A wearer presses a key on top of a battery box to see how full it is, and four small lamps inside answer; this part closes the opening in front of them against rain and passes on both push and light. Taking x from the box's middle and z from its floor, in mm, the opening in the 1.8 thick top wall is 36 wide at mid-height and runs from z 8 to the open rim at z 25, with sides that spread 3 degrees and 3 mm lower corners. The wall leans inward by 1 degree toward the floor. The switch lies behind x 10, z 13.4 on a circuit board whose edge is 2 inside the wall at that height, a lid's foam seal presses on the rim, and 20,000 are needed a year.

Translucent silicone does three jobs at once: it seals, it lets the lamps shine through, and it bends under a finger. No window, button or spring is needed.

The strip slides into the opening from the rim. Its core is as thick as the wall and 0.2 larger than the opening at the sides and foot, so it is squeezed. A lip on each face, 1.2 thick and 1.2 wider than the opening on each side, grips the wall and keeps the strip from being pushed through. The soft strip leans with the wall, and its inner lip leaves 0.8 mm to the board. The top edge is level with the rim, so that the lid's seal closes on it.

An oval pad, 10 x 7 and 2 proud, marks the key by touch, right over the switch. The piece is pressed in a mould that parts between the lips.

The model, in OpenSCAD:

```openscad
/* Key strip. It slides into its notch and grips the wall between two lips. The charge lamps shine through it, and its key bends in to the level switch.
As the box is worn, y points up, and the wall's outer face is at y 47 at the rim; z runs from the floor, which faces the wearer's back. */

$fn = 96;
eps = 0.01;

BOOT_SQUEEZE = 0.2;
BOX_HEAD = 47;
BOX_WALL = 1.8;
TRAY_TOP = 25;

// translucent, over the charge lamps and the level key
STRIP_W = 36;
STRIP_FOOT = 8;
STRIP_LIP = 1.2;
KEY_X = 10;
KEY_Z = 13.4;
KEY_SIZE = [10, 7, 2];  // wide, high, proud

// A gap in the tray's wall, with sides that open toward the rim.
module notch(low, high, foot, radius, grow = 0) {
    lean = (TRAY_TOP - foot) * tan(3);
    foot_left = [low - grow + lean / 2, foot - grow];
    foot_right = [high + grow - lean / 2, foot - grow];
    top_right = [high + grow + lean / 2, TRAY_TOP];
    top_left = [low - grow - lean / 2, TRAY_TOP];

    // only the corners at the foot are round
    hull() {
        offset(r = radius + grow)
            offset(delta = -radius - grow)
                polygon([foot_left, foot_right, top_right, top_left]);
        polygon([[(low + high) / 2, foot], top_right, top_left]);
    }
}

module strip_outline(grow = 0) {
    notch(-STRIP_W / 2, STRIP_W / 2, STRIP_FOOT, 3, grow);
}

module slot(wide, high) {
    hull()
        for (side = [-1, 1])
            translate([side * (wide - high) / 2, 0])
                circle(d = high);
}

// Stands an outline (x, z) up between two heights along y.
module slab(from, to) {
    translate([0, to, 0])
        rotate([90, 0, 0])
            linear_extrude(to - from)
                children();
}

module strip() {
    inner = BOX_HEAD - BOX_WALL;

    slab(inner - eps, BOX_HEAD + eps)
        strip_outline(BOOT_SQUEEZE);
    slab(inner - STRIP_LIP, inner)
        strip_outline(STRIP_LIP);
    slab(BOX_HEAD, BOX_HEAD + STRIP_LIP)
        strip_outline(STRIP_LIP);
    slab(BOX_HEAD + STRIP_LIP - eps, BOX_HEAD + STRIP_LIP + KEY_SIZE[2])
        translate([KEY_X, KEY_Z])
            slot(KEY_SIZE[0], KEY_SIZE[1]);
}

strip();
```
